We need the threaded body of a nut that anchors a 1/2-13 UNC bolt in strut channel. It enters through the slot, is pressed down, turned clockwise (seen from the slot) and let up under the lips. It must then stop turning.

Measure from the bolt's axis and the plane of the lips' edges:
- Slot: 11.1 mm either side. Lips: 2.5 to 2.7 mm thick, outside the slot.
- Inside walls: 17.95 to 18.15 mm either side.
- A coil spring below pushes up, bearing 10.3 mm under the lip edges. Its top 1.25 turns are closed, of 1 mm wire, 14.7 ±0.3 mm inside as wound. The body must hold them by 0.6 to 1.2 mm of stretch, with no other piece.

Loads: 8.9 kN pull-out, 6.67 kN along the channel, bolt torque 68 N m. Bolts may run right through. Use is indoors, sometimes damp. We make 1,000,000 a year. The press won't punch a hole narrower than the stock is thick.

The slot limits the width and the walls limit the length, so the body is 20 x 34.5 mm. Two opposite corners are rounded to swing between the walls. The other two stay sharp, 39.4 mm across, and stop the turn just past square.

Bending across the lips sets the thickness at 12.7 mm, from half-inch S235 bar. At this volume the grooves, fourteen teeth and spring ring are coined cold in one stroke, so all of them open along it. The ends are then sheared. The 10.8 mm core hole is drilled, because it is narrower than the bar is thick.

Friction at full torque gives only about 4 kN against slip, so teeth in both grooves bite the lips' two edges. A thin hardened case keeps them sharp over a tough core, and zinc covers the whole.

Underneath, a 15.6 mm ring stretches the spring's turns by 0.9 mm. The groove round it gives them a floor to bear on.

The model, in CadQuery:

```python
"""Nut body."""

from math import sqrt
import cadquery as cq

LENGTH, WIDTH, THICK = 34.5, 20, 12.7
TURN_R = 16.5  # two corners clear the channel's walls; the other two stop the quarter turn
BEVEL = 2.4
EDGE_R, STOP_CORNER_R = 1, 0.6
COINED_LENGTH = 38  # before the ends are sheared
SOLE, END_RISE = 22, 4  # the underside is flat this long, then curves up to the coined ends
GROOVE_CENTRES, GROOVE_MOUTH, GROOVE_FLOOR, GROOVE_DEPTH = 25, 5, 2, 2.2
RIM_DROP = 0.7
TOOTH_PITCH, TOOTH_WIDTH, TOOTH_HEIGHT = 4.5, 2.8, 1.35
INNER_TEETH, OUTER_TEETH = 3, 4
THREAD_D = 12.7
COUNTERSINK_D = 13.6
EXIT_D = 13  # countersink where the bolt runs out
WIRE, COIL_D = 1, 16.5
RING_D = COIL_D - WIRE + 0.1
RING_HEIGHT, RING_LEAD_IN, RING_ROOT_R = 1.4, 0.5, 0.3
SEAT_WIDTH, SEAT_DEPTH = 1.5, 1.2  # groove round the ring


def pyramid(*corners):
    """Solid with four corners."""
    faces = [
        cq.Face.makeFromWires(
            cq.Wire.makePolygon([cq.Vector(*p) for p in corners[:i] + corners[i + 1:]], close=True)
        )
        for i in range(4)
    ]
    return cq.Solid.makeSolid(cq.Shell.makeShell(faces))


def coined_bar():
    """The body before it is pierced and its ends are sheared, underside on z = 0."""
    end = COINED_LENGTH / 2
    floor, rim = THICK - GROOVE_DEPTH, THICK - RIM_DROP
    inner, outer = (GROOVE_CENTRES - GROOVE_MOUTH) / 2, (GROOVE_CENTRES + GROOVE_MOUTH) / 2
    wall = (GROOVE_MOUTH - GROOVE_FLOOR) / 2

    # Half of a bar with two grooves and a lower rim outside each
    bar = (
        cq.Workplane("YZ")
        .moveTo(end, END_RISE)
        .lineTo(end, rim)
        .lineTo(outer, rim)
        .lineTo(outer - wall, floor)
        .lineTo(inner + wall, floor)
        .lineTo(inner, THICK)
        .lineTo(0, THICK)
        .lineTo(0, 0)
        .lineTo(SOLE / 2, 0)
        .tangentArcPoint((end, END_RISE), relative=False)
        .close()
        .extrude(WIDTH, both=True)
        .edges(cq.selectors.BoxSelector((-1, inner - 1, floor - 1), (1, outer + 1, THICK + 1)))
        .fillet(EDGE_R)
    )

    # Teeth slope down from each wall in turn, and bite both edges of the channel's lip
    for root, tip, count in (inner, outer, INNER_TEETH), (outer, inner, OUTER_TEETH):
        tooth = pyramid(
            (-TOOTH_WIDTH / 2, root, floor),
            (TOOTH_WIDTH / 2, root, floor),
            (0, tip, floor),
            (0, root, floor + TOOTH_HEIGHT),
        )
        teeth = (
            cq.Workplane("XY")
            .rarray(TOOTH_PITCH, TOOTH_PITCH, count, 1)
            .eachpoint(lambda loc: tooth.moved(loc))
        )
        bar = bar.union(teeth)
    bar = bar.mirror("XZ", union=True)

    # Bevelled section
    section = (
        cq.Workplane("XY")
        .box(WIDTH, 2 * COINED_LENGTH, THICK, centered=(True, True, False))
        .edges("|Y")
        .chamfer(BEVEL)
        .edges("|Y")
        .fillet(EDGE_R)
    )
    bar = bar.intersect(section)

    # Ring for the spring, raised by coining the groove round it
    seat = cq.Workplane("XY").circle(RING_D / 2 + SEAT_WIDTH).extrude(SEAT_DEPTH, both=True)
    ring = (
        cq.Workplane("XY", origin=(0, 0, -RING_HEIGHT))
        .circle(RING_D / 2)
        .extrude(RING_HEIGHT + SEAT_DEPTH)
        .faces("<Z")
        .chamfer(RING_LEAD_IN)
    )
    return (
        bar.cut(seat)
        .union(ring)
        .edges(cq.selectors.NearestToPointSelector((0, 0, SEAT_DEPTH)))
        .fillet(RING_ROOT_R)
    )


x, y = WIDTH / 2, LENGTH / 2
shoulder = y - TURN_R + sqrt(TURN_R**2 - x**2)
outline = (
    cq.Workplane("XY")
    .moveTo(-x, -shoulder)
    .lineTo(-x, y - STOP_CORNER_R)
    .tangentArcPoint((STOP_CORNER_R, STOP_CORNER_R))
    .lineTo(0, y)
    .tangentArcPoint((x, shoulder), relative=False)
    .lineTo(x, -y + STOP_CORNER_R)
    .tangentArcPoint((-STOP_CORNER_R, -STOP_CORNER_R))
    .lineTo(0, -y)
    .tangentArcPoint((-x, -shoulder), relative=False)
    .close()
    .extrude(THICK, both=True)
)
body = coined_bar().intersect(outline)

# Thread, countersunk at both ends
for mouth, d in (">Z", COUNTERSINK_D), ("<Z", EXIT_D):
    body = body.faces(mouth).workplane(origin=(0, 0, 0)).cskHole(THREAD_D, d, 90)

result = body
```
